This cover closes the top of a small flying toy, holds its 36 mm circuit board down and lets in air for a motor that loses 0.7 W. From the board's top face and centre: a foam ledge 38.4 to 41.2 mm across lies at 0.4, and the foam rim round it, 1 high, has a notch 6.5 mm wide at 199 degrees, open down to 0; four 2.4 mm posts, drilled for 1.2 mm screws, stand 2.8 high at radius 17 and 22.5, 146.25, 191.25 and 326.25 degrees; a switch 5 high at y -14.2 has a 2 mm square knob that reaches 8 high and slides 3 mm along x; an upright USB Micro-B socket, 7.5 x 2.5 and 5 high, at y 15.3, is pulled with 25 N. Slack wires loop 9 high near the middle, sensor wires leave at 208 and 4 degrees, and a mast with a 2.9 mm pin, 3.3 long, stands on the axis with its collar at 16.3; we make 200,000 a year and the toy falls from 2.4 m.

Falls call for a tough, light plastic, so I mould it in polypropylene with a 0.7 mm wall. A foot inside the 41 mm skirt widens the seat to 1.2 mm, which spares the foam. A 4.5 mm lug on the skirt lies in the foam rim's notch and shows which way round the cover goes.

Four bosses end on the board and clamp it. Their 2.6 mm sockets slip over the posts, and 1 mm floors above carry the screw heads. At a depth of 2.8 mm, just the posts' height, a board a little thin, or a post a little long, would leave the board unclamped. So the sockets are 3 mm deep, and their floors stay 0.2 mm clear of the posts. Two ribs beside the USB socket also end on the board and take the plug's pull. The 10.5 mm radius cap gives the slack wires room and carries the mast's boss, with a 3 mm hole and a 1 mm floor for a screw from inside.

A flat pad, 6.6 above the board, leaves 1.4 mm of the knob standing out of its 7 mm slot. Eleven slots of 4.4 x 2.6 mm admit the air. All openings face up, and the wires' notches are open at the skirt's edge, so the tool needs no slide.

The part in CadQuery (millimetres):

```python
"""Dome. The board's top face is at z = 40; the skirt ends level with it, and so squeezes the foam ledge by 0.4."""

import math
import cadquery as cq

SEAT_Z = 40
DOME_D, DOME_WALL = 41, 0.7
SKIRT_TOP, BRIM_R, BRIM_Z, BRIM_TOP = 42, 17.5, 44.5, 46.2
CAP_R, CAP_Z, NECK_ROUND = 10.5, 42.5, 0.5
BOSS_D, BOSS_BOTTOM, BOSS_TOP = 6.2, 52, 56.3
SLOT_R, SLOT_L, SLOT_W, SLOT_STEP = 15, 4.4, 2.6, 22.5
SLOT_ANGLES = [SLOT_STEP * k for k in (-2, -1, 0, 2, 3, 5, 6, 7, 8, 9, 10)]
FOOT_R, PORT_PLAY = 19.3, 0.2  # the skirt's foot, and the port round the charge socket
HOLD_X, HOLD_L = 4.4, 5  # ribs that hold the board down at each end of the charge socket
PAD_W, PAD_FRONT, PAD_BACK, PAD_TOP, PAD_CORNER = 14.4, -18, -7, 46.6, 1.6
KNOB_SLOT_L, KNOB_SLOT_W = 7, 2.7
LUG_ANGLE, LUG_W, LUG_R, LUG_TOP = 197, 4.5, 23, 42
SCREW_R, SCREW_ANGLES = 17, [SLOT_STEP * k for k in (1, 6.5, 8.5, 14.5)]
SCREW_SEAT_Z, SCREW_SEAT_D, SCREW_BOSS_D, SCREW_FLOOR = 44, 2.5, 3.9, 1
MAST_HOLE_D = 3
MAST_PIN_L = BOSS_TOP - BOSS_BOTTOM - SCREW_FLOOR
MOTOR_L = 20
PLAY = 0.1
LEAD_IN = 0.3
WALL, DRAFT, CORNER = 0.6, 0.6, 0.2
PLATE_Z = 18
FLOOR_Z = PLATE_Z + WALL
SOCKET_TOP = SCREW_SEAT_Z - SCREW_FLOOR  # 0.2 above the posts, so that the bosses reach the board first
SPIGOT_HOLE_D = 2.6
CLEAR_D = 1.4
BOARD_T = 0.6
MOTOR_GAP = 0.8
BOARD_Z = FLOOR_Z + MOTOR_L + MOTOR_GAP  # the board's underside, just above the motor
BOARD_TOP = BOARD_Z + BOARD_T
SWITCH_Y = -14.2
CHARGE_Y = 15.3
USB_L = 6.9
USB_W = 1.85
USB_BEVEL = 0.75
USB_SHELL = 0.3
EMITTER_NOTCH = 208
RECEIVER_NOTCH = 4
NOTCH_W = 3
NOTCH_TOP = 41.4


def polar(radius, angle):
    return radius * math.cos(math.radians(angle)), radius * math.sin(math.radians(angle))


def facing(radius, angle, z=0):
    """A place whose x points outward."""
    x, y = polar(radius, angle)
    return cq.Location((x, y, z), (0, 0, angle))


SCREWS = [polar(SCREW_R, angle) for angle in SCREW_ANGLES]


def lean(height, angle=DRAFT):
    return height * math.tan(math.radians(angle))


def level(z):
    return cq.Workplane("XY", origin=(0, 0, z))


def dome_form(inset):
    """Skirt, brim, cap and switch pad as one solid, so far under the outside."""
    rim, cap = DOME_D / 2 - inset, CAP_R - inset
    neck = BRIM_TOP - inset
    neck_r = math.sqrt(cap**2 - (neck - CAP_Z) ** 2)
    x, y = polar(cap, 45)
    outline = (
        cq.Workplane("XY")
        .moveTo(0, CAP_Z + cap)
        .threePointArc((x, CAP_Z + y), (neck_r, neck))
        .lineTo(BRIM_R - inset / 4, BRIM_Z - inset)
        .tangentArcPoint((rim - lean(SKIRT_TOP - SEAT_Z, 3), SKIRT_TOP - inset / 2), relative=False)
        .lineTo(rim, SEAT_Z)
        .lineTo(0, SEAT_Z)
        .close()
    )
    section = (
        cq.Sketch()
        .face(outline.val())
        .vertices(cq.selectors.NearestToPointSelector((neck_r, neck, 0)))
        .fillet(NECK_ROUND + inset)
    )
    form = cq.Workplane("XZ").placeSketch(section).revolve(360, (0, 0, 0), (0, 1, 0))

    pad_h = PAD_TOP - SKIRT_TOP
    grow = lean(pad_h, 2) - inset
    pad_foot = (
        cq.Sketch()
        .rect(PAD_W + 2 * grow, PAD_BACK - PAD_FRONT + 2 * grow)
        .vertices()
        .fillet(PAD_CORNER + grow)
    )
    pad = (
        cq.Workplane("XY", origin=(0, (PAD_FRONT + PAD_BACK) / 2, SKIRT_TOP - inset))
        .placeSketch(pad_foot)
        .extrude(pad_h, taper=2)
    )
    return form.union(pad)


def usb_outline(grow):
    """The mouth of a USB Micro-B socket, so much larger all round; its bevelled side faces -y."""
    return (
        cq.Sketch()
        .rect(USB_L + 2 * grow, USB_W + 2 * grow)
        .vertices("<Y")
        .chamfer(USB_BEVEL + grow / 2)
        .reset()
        .vertices()
        .fillet(0.2 + grow / 2)
    )


def make_dome():
    lug = (
        cq.Workplane(cq.Plane(facing(DOME_D / 2, LUG_ANGLE, SEAT_Z)))
        .box(2 * LUG_R - DOME_D, LUG_W, LUG_TOP - SEAT_Z, centered=(True, True, False))
        .edges("|Z")
        .fillet(0.8)
    )
    dome = dome_form(0).union(lug).cut(dome_form(DOME_WALL))

    # A foot inside the skirt widens its seat on the foam; it keeps clear of the screw bosses, so that the skirt doesn't sink
    foot = (
        cq.Workplane("XZ")
        .polyline([
            (FOOT_R, SEAT_Z),
            (DOME_D / 2 - DOME_WALL / 2, SEAT_Z),
            (DOME_D / 2 - DOME_WALL * 0.7, SKIRT_TOP),
            (FOOT_R - PLAY, SKIRT_TOP + 1.3),
        ])
        .close()
        .revolve(360, (0, 0, 0), (0, 1, 0))
        .cut(cq.Workplane("XY").pushPoints(SCREWS).circle(SCREW_BOSS_D / 2 + 1).extrude(BRIM_TOP))
    )
    dome = dome.union(foot)

    # Boss for the mast, with a floor for its screw
    boss = (
        cq.Workplane("XZ")
        .polyline([
            (0, BOSS_BOTTOM),
            (BOSS_D / 2 + 0.6, BOSS_BOTTOM),
            (BOSS_D / 2 + 0.6, CAP_Z + CAP_R - 0.8),
            (BOSS_D / 2 + 0.1, CAP_Z + CAP_R),
            (BOSS_D / 2, BOSS_TOP),
            (0, BOSS_TOP),
        ])
        .close()
        .revolve(360, (0, 0, 0), (0, 1, 0))
    )
    dome = (
        dome.union(boss)
        .copyWorkplane(level(BOSS_TOP))
        .pushPoints([(0, 0)])
        .cskHole(MAST_HOLE_D, MAST_HOLE_D + 2 * LEAD_IN, 60, depth=MAST_PIN_L)
        .pushPoints([(0, 0)])
        .hole(CLEAR_D, BOSS_TOP - BOSS_BOTTOM)
    )

    # Screw bosses: their sockets find the posts, and their ends clamp the board
    lining = dome_form(DOME_WALL * 0.7)
    rise = BRIM_TOP - BOARD_TOP
    screw_bosses = level(BOARD_TOP).pushPoints(SCREWS).circle(SCREW_BOSS_D / 2).extrude(rise, taper=-DRAFT)
    underside = cq.Workplane(cq.Plane((0, 0, BOARD_TOP), (1, 0, 0), (0, 0, -1)))
    dome = (
        dome.union(screw_bosses.intersect(lining))
        .copyWorkplane(level(SCREW_SEAT_Z))
        .pushPoints(SCREWS)
        .circle(SCREW_SEAT_D / 2)
        .cutBlind(3)
        .pushPoints(SCREWS)
        .hole(CLEAR_D, SCREW_FLOOR)
        .copyWorkplane(underside)
        .pushPoints([(x, -y) for x, y in SCREWS])
        .cskHole(SPIGOT_HOLE_D, SPIGOT_HOLE_D + 2 * CORNER, 60, depth=SOCKET_TOP - BOARD_TOP)
    )

    # Two ribs from the skirt lie on the board beside the charge socket, and take the pull of its plug
    for side in (1, -1):
        rib = (
            cq.Workplane("XY", origin=(side * HOLD_X, CHARGE_Y + HOLD_L / 2, BOARD_TOP))
            .rect(DOME_WALL, HOLD_L)
            .workplane(offset=rise)
            .rect(DOME_WALL + 2 * lean(rise), HOLD_L + 2 * lean(rise))
            .loft(ruled=True)
        )
        dome = dome.union(rib.intersect(lining))

    # Vent slots, charge port, the knob's slot and the wires' notches
    slots = (
        cq.Sketch()
        .push([facing(SLOT_R, angle) for angle in SLOT_ANGLES])
        .rect(SLOT_L, SLOT_W)
        .reset()
        .push([(0, SWITCH_Y)])
        .rect(KNOB_SLOT_L, KNOB_SLOT_W)
        .reset()
        .vertices()
        .fillet(0.4)
    )
    port = usb_outline(USB_SHELL + PORT_PLAY).moved(cq.Location((0, CHARGE_Y, 0)))
    dome = dome.cut(level(SKIRT_TOP).placeSketch(slots, port).extrude(PAD_TOP - SKIRT_TOP))
    for angle in (EMITTER_NOTCH, RECEIVER_NOTCH):
        notch = cq.Workplane(cq.Plane(facing(DOME_D / 2, angle, NOTCH_TOP - 2)))
        dome = dome.cut(notch.box(4, NOTCH_W, 2, centered=(True, True, False)))
    return dome


result = make_dome()
```
